Three thin wires, 0.9 mm over their insulation, are soldered to the underside of a sensor board that swings 90 degrees each way all day. Without strain relief they'll break at the solder. Please design a small part that stops that.

The board is 14 mm wide. Its only hole is on its centre line, and a 2 mm screw with a 4 mm pan head, 1.6 high, comes up through it from below and holds the board as well. The wires run lengthwise past the hole, one on one side and two on the other. The robot's lid passes 7.4 mm below the board's underside. The insulation must not be cut. We need 25 a year and would rather not add another fastener.

The board's own screw can do the clamping, so this is a bar under its head: 12 mm long across the 14 mm board, 4.6 wide and 1.8 thick, with a 2.2 mm hole. Bar and screw head together take 3.4 of the 7.4 mm above the lid.

Two grooves face the board, 3.1 mm either side of the screw. Each is 2.2 mm wide, enough for two wires side by side, so the bar fits either way round. They are 0.7 mm deep, so a 0.9 mm wire is squeezed by 0.2 mm when the bar meets the board. The bar then bottoms, and a hard turn of the screw can't crush the wires further.

That 0.2 mm is the size that matters. I print the bar solid in PLA with the grooves up, in 0.1 mm layers, so the depth comes out in fine steps.

The model, in build123d:

```python
"""Wire clip."""

from build123d import *

DOWN = (Align.CENTER, Align.CENTER, Align.MAX)
CLIP_SIZE, CLIP_HOLE_D, GROOVE_Y, GROOVE_W, GROOVE_H = (4.6, 12, 1.8), 2.2, 3.1, 2.2, 0.7

# Under the sensor's screw it pinches the three wires to the board, so that panning doesn't bend them at the solder
with BuildPart() as clip:
    with BuildSketch():
        RectangleRounded(*CLIP_SIZE[:2], 0.5)
        Circle(CLIP_HOLE_D / 2, mode=Mode.SUBTRACT)
    extrude(amount=-CLIP_SIZE[2])
    with GridLocations(1, 2 * GROOVE_Y, 1, 2):
        Box(CLIP_SIZE[0], GROOVE_W, GROOVE_H, align=DOWN, mode=Mode.SUBTRACT)

result = clip.part
```
